Part of a robot wrist: it holds the two bearings of a belt-driven bevel gear shaft and bolts into the gear housing. Heights run outward from the housing's seat.

- Housing: 28 mm bore, 6 mm deep below the seat; recess 65.2 mm across, 3.5 mm deep; eight M3 threads on a 48.5 mm circle, 30° and 60° past each quarter.
- Small bearing: 10 x 19 x 5 mm, from −4.5 to 0.5 mm. It slides, on a wave spring 14.6 x 18.6 mm, 1.6 mm high, giving 53 N.
- Large bearing: 10 x 22 x 6 mm, from 7 to 13 mm.
- Gear: 12.8 mm hub through the inner end, teeth beyond −9 mm.
- Seal flange: face at 16 mm, 22 mm spigot down to 13 mm, four M3 screws on a 46.5 mm circle at the quarters.
- Up to 400 N radial on either bearing.
- Grease-tight at both joints; light.
- Quantity: 3,000 yearly.

Both bearings must line up with each other and with the housing's bore. I turn the body from 6061-T6 and anodise it. The bearing seats are bored first, and the spigot is then turned in jaws bored true to them.

The 27.98 mm spigot reaches 7.5 mm below the seat and carries an O-ring groove. Inside it, a lip with a 14.4 mm bore supports the wave spring and lets the gear's hub through. The large bearing's step lies at 6.95 mm, 0.05 mm of end play below its place. A face groove at the outer end takes the seal flange's O-ring.

The foot is 65 mm across. Eight screws pass through the full 16 mm height.

A ring pocket, 14 mm deep from the seat side, takes out about 27 g, and twelve bays between the screws take out more. It leaves 3.2 mm round the large bearing and a 2 mm floor at the outer face.

The part in CadQuery (millimetres):

```python
"""Cartridge body.

z runs outward along the axis, and the housing's seat lies at z = 24: a height in the brief is z - 24.
"""

import math
import cadquery as cq

PILOT = 0.01
LEAD = 0.3  # lead-in chamfer
PITCH = {2.5: 0.45, 3: 0.5, 4: 0.7, 5: 0.8, 6: 1}  # ISO metric coarse
GLAND_DEPTH = 0.75
GLAND_WIDTH = 1.4
CARTRIDGE_SEAT = 24
BEVEL_PILOT_R = 14
BODY_R, BODY_TOP, BODY_FOOT_R, BODY_FOOT_TOP = 27.25, 40, 32.5, 26.5
BEVEL_BEARING = 19.5
CARTRIDGE_BEARING = 31
B6900_OUTSIDE = 11
B6800_OUTSIDE = 9.5
END_PLAY = 0.05
SPRING_BORE_R = 7.3
SPRING_HEIGHT = 1.6


def steps(first, step, count):
    return [first + step * k for k in range(count)]


def polar(r, angle):
    return r * math.cos(math.radians(angle)), r * math.sin(math.radians(angle))


BODY_BOLTS = [polar(24.25, a + b) for a in steps(0, 90, 4) for b in (30, 60)]
BODY_BOLT_D = 3.4
LOBE_THREADS = [polar(23.25, a) for a in steps(0, 90, 4)]
LOBE_THREAD_D, LOBE_THREAD_DEPTH = 3, 7.8


def chamfered(profile):
    """The corners of a profile of (r, z) or (r, z, chamfer)."""
    points = []
    for k, (r, z, *size) in enumerate(profile):
        for other in (profile[k - 1], profile[(k + 1) % len(profile)]) if size else ():
            share = size[0] / math.dist((r, z), other[:2])
            points.append((r + (other[0] - r) * share, z + (other[1] - z) * share))
        if not size:
            points.append((r, z))
    return points


def turned(profile):
    """A round piece from half its section."""
    return cq.Workplane("XZ").polyline(chamfered(profile)).close().revolve(360, (0, 0, 0), (0, 1, 0))


def drill_point(d):
    return d / 2 / math.tan(math.radians(70))


def tapped_hole(d, depth):
    """What the drill and the tap take out, down from z = 0."""
    r, core = d / 2, (d - PITCH[d]) / 2
    floor = -(depth + 1.6 * PITCH[d])  # how deep the drill's full diameter goes
    return turned([(0, 0), (r, 0), (r, -depth), (core, -depth), (core, floor), (0, floor - drill_point(2 * core))])


SPRING_SEAT = BEVEL_BEARING - SPRING_HEIGHT
LIP_BORE_R, LIP_END = SPRING_BORE_R - 0.1, SPRING_SEAT - 1.4


def bearing_bore(step):
    """The step under the 6900, the bore in which the 6800 slides, and the lip that the wave spring stands on."""
    return [(B6900_OUTSIDE, step), (B6800_OUTSIDE, step, LEAD), (B6800_OUTSIDE, SPRING_SEAT), (LIP_BORE_R, SPRING_SEAT), (LIP_BORE_R, LIP_END)]


BODY_GLAND, SPIGOT_R = CARTRIDGE_SEAT - 3.3, BEVEL_PILOT_R - PILOT
BODY_PROFILE = [
    (SPIGOT_R, LIP_END, 0.6), (SPIGOT_R, BODY_GLAND), (BEVEL_PILOT_R - GLAND_DEPTH, BODY_GLAND), (BEVEL_PILOT_R - GLAND_DEPTH, BODY_GLAND + GLAND_WIDTH),
    (SPIGOT_R, BODY_GLAND + GLAND_WIDTH), (SPIGOT_R, CARTRIDGE_SEAT), (BODY_FOOT_R, CARTRIDGE_SEAT, LEAD), (BODY_FOOT_R, BODY_FOOT_TOP, LEAD), (BODY_R, BODY_FOOT_TOP), (BODY_R, BODY_TOP, LEAD),
    (B6900_OUTSIDE + GLAND_WIDTH, BODY_TOP), (B6900_OUTSIDE + GLAND_WIDTH, BODY_TOP - GLAND_DEPTH), (B6900_OUTSIDE, BODY_TOP - GLAND_DEPTH, LEAD), *bearing_bore(CARTRIDGE_BEARING - END_PLAY)]
POCKET_DEPTH = BODY_TOP - CARTRIDGE_SEAT - 2  # a ring pocket, with a bay between each two screws, saves weight
BODY_BAYS = [polar(22.6, a) for a in steps(15, 30, 12)]
BODY_BAY_D = 6

seat = cq.Workplane("XY", origin=(0, 0, CARTRIDGE_SEAT))
pocket = seat.circle(20.7).circle(BEVEL_PILOT_R + 0.2).extrude(POCKET_DEPTH)
bays = seat.pushPoints(BODY_BAYS).circle(BODY_BAY_D / 2).extrude(POCKET_DEPTH)
bolts = seat.pushPoints(BODY_BOLTS).circle(BODY_BOLT_D / 2).extrude(BODY_TOP - CARTRIDGE_SEAT)

body = turned(BODY_PROFILE).cut(pocket).cut(bays).cut(bolts)

thread = tapped_hole(LOBE_THREAD_D, LOBE_THREAD_DEPTH)
for x, y in LOBE_THREADS:
    body = body.cut(thread.translate((x, y, BODY_TOP)))

result = body
```
